Two upright posts of a robot's stand, 100 mm square with corners rounded to 10 mm, stand 270 mm apart face to face, and this crosspiece ties them together at both ends. Each stand has four: two at mid height and two directly under the top plate, where a hard stop of the robot can press 30 kN onto the middle of the span. That makes 6,000 a year, for use in a dry workshop.

One piece should serve all four places, so the loaded upper position sizes it. I take S235 square tube, 100 × 100 × 6 mm, sawn square to 270 mm. It needs no other work.

With 30 kN in the middle, the bending moment is 30,000 × 270 / 4 = 2.0 kN m. The section has about 63,000 mm³, so the stress is 32 MPa, far below 235. A closed tube also resists twisting when the stand is pushed sideways.

The tube is as wide as the posts, so the stand's sides are flush and the top plate lies on a broad face. The cost is at the welds: the rail's side walls meet the posts where their corners round away, so the welder has a groove to fill there.

The model, in FreeCAD:

```python
"""Short rail."""

import FreeCAD as App
import Part
from FreeCAD import Vector

TOP_X = 470  # faced flat on the welded pedestal
POST, POST_WALL, POST_R = 100, 6, 10
length = TOP_X - 2 * POST


def rounded_bar(size, radius):
    """Square bar along Z, centred on the origin, with rounded long edges."""
    bar = Part.makeBox(size, size, length, Vector(-size / 2, -size / 2, -length / 2))
    corners = [e for e in bar.Edges if abs(e.CenterOfMass.z) < 0.001]
    return bar.makeFillet(radius, corners)


tube = rounded_bar(POST, POST_R).cut(rounded_bar(POST - 2 * POST_WALL, POST_R - POST_WALL))

result = tube
Part.show(result)
```
